Grippers are changed often on this robot, whose last reducer needs a tool face to ISO 9409-1-40-4-M6: a 50 h8 pilot, a 25 H7 recess, four M6 threads and a 6 H7 pin hole on a 40 mm circle. The reducer's output is 44 mm across, stands 3 mm proud of its housing, and has six M4 threads on a 17.4 mm circle and a 4 mm dowel at 16 mm radius, 5 mm proud, in line with one of the threads and, at zero, on the right as seen from the tool; screw heads 4 mm across stand on the housing on a 55.4 mm circle. For setting zero, a gauge pin of 4 mm enters the rim from below, 3 mm ahead of the output's face; the load is 180 N and 31 N m of twist, 300 a year.

Repeated tool changes wear threads and pilots, so the flange is C45 rather than aluminium. It is turned in two chuckings, drilled and reamed, then blackened, which hardly changes the fits.

A 44 mm recess, 2 mm deep, centres it on the output. Its 50 mm rim stays 1 mm off the housing and 0.7 mm inside the screw heads there.

The body is 16 mm thick: a 6 mm floor under the M4 heads and a 10 mm deep recess. The heads take 4 mm of that, which leaves 6 mm for the tool's spigot. The M6 threads are 10 mm deep and stay blind.

At 8.7 mm radius, 31 N m is 3.6 kN, or 0.6 kN for each of the six screws. The dowel fixes the angle between the reducer and the tool's pin hole.

The part in FreeCAD (millimetres):

```python
"""Tool flange. z = 0 is the face of the reducer's output, +z looks toward the tool, and -y is down when the joint is at zero."""

import math
import FreeCAD as App
import Part
from FreeCAD import Vector

FLANGE_L = 100  # wrist centre to the tool flange
STOCK = 3
LEAD = 0.5  # lead-in of seats and spigots
SLIP = 0.02  # the play of a dowel in the piece that slips over it
ZERO_D, ZERO_DEPTH, ZERO_SPAN = 4, 6, 45  # J4 to J6 are at zero when a two-pin gauge enters a pair of H7 holes under the joint
PITCH = {2.5: 0.45, 3: 0.5, 4: 0.7, 5: 0.8, 6: 1, 8: 1.25, 10: 1.5, 12: 1.75, 16: 2, 20: 2.5}
CLEAR = {3: 3.4, 4: 4.5, 5: 5.5, 6: 6.6, 8: 9, 10: 11, 12: 13, 16: 18, 20: 22}
DRILL_POINT = 140


def polar(r, angle):
    return r * math.cos(math.radians(angle)), r * math.sin(math.radians(angle))


def ring(pcd, count, start=0):
    return [polar(pcd / 2, start + 360 * k / count) for k in range(count)]


def turned(profile):
    """A solid of revolution about z, from its (radius, z) outline."""
    points = [Vector(r, 0, z) for r, z in profile]
    face = Part.Face(Part.makePolygon(points + points[:1]))
    return face.revolve(Vector(0, 0, 0), Vector(0, 0, 1), 360)


def hole(kind, d, depth):
    """A drilled, tapped or reamed hole, down from z = 0. depth: of the full size."""
    if kind == "drill":
        drill, drilled = d, depth
    elif kind == "tap":
        drill, drilled = round(d - PITCH[d] + 0.01, 1), depth + 2 * PITCH[d]
    else:
        drill, drilled = round(d - 0.2, 1), depth + 0.5
    tip = drilled + drill / 2 / math.tan(math.radians(DRILL_POINT / 2))
    pilot = [(drill / 2, -depth), (drill / 2, -drilled)] if kind != "drill" else []
    return turned([(0, STOCK), (d / 2, STOCK), (d / 2, -depth), *pilot, (0, -tip)])


DOWEL = 6
SW17_FLANGE_T = 7
SW17_OUT = 44
SW17_OUT_Z = 23
J6_OUT_HOLES = ring(17.4, 6)
J6_OUT_SCREW = 4
FLANGE_DOWEL, FLANGE_DOWEL_AT = 4, (16, 0)
WRIST_NOSE = 48
CARRIER_T = 6
J6_ZERO_Y = -42

J6_Z = WRIST_NOSE + CARRIER_T + SW17_FLANGE_T  # the J6 reducer's origin, from the wrist centre
TOOL_T = FLANGE_L - J6_Z - SW17_OUT_Z

outside = (50 - 0.02) / 2
seat, bore, recess = SW17_OUT / 2, 6 / 2, 25 / 2
part = turned([
    (outside - LEAD, -2), (outside, -2 + LEAD),
    (outside, TOOL_T - LEAD), (outside - LEAD, TOOL_T),
    (recess + LEAD, TOOL_T), (recess, TOOL_T - LEAD), (recess, 6),
    (bore + LEAD, 6), (bore, 6 - LEAD), (bore, LEAD), (bore + LEAD, 0),
    (seat, 0), (seat, -2 + LEAD), (seat + LEAD, -2),
])

# reducer screws
cuts = [hole("drill", CLEAR[J6_OUT_SCREW], 7).translated(Vector(x, y, 6)) for x, y in J6_OUT_HOLES]

# tool threads
cuts += [hole("tap", 6, 10).translated(Vector(x, y, TOOL_T)) for x, y in ring(40, 4, 45)]

# tool pin
cuts.append(hole("ream", DOWEL, 7).translated(Vector(0, 20, TOOL_T)))

# reducer dowel
cuts.append(hole("ream", FLANGE_DOWEL + SLIP, TOOL_T + 0.5).translated(Vector(*FLANGE_DOWEL_AT, TOOL_T)))

# J6 zero hole
zero_hole = hole("ream", ZERO_D, ZERO_DEPTH)
zero_hole.Placement = App.Placement(Vector(0, -25, ZERO_SPAN - J6_ZERO_Y - FLANGE_L + TOOL_T),
                                    App.Rotation(Vector(1, 0, 0), 90))
cuts.append(zero_hole)

result = part.cut(cuts)
Part.show(result)
```
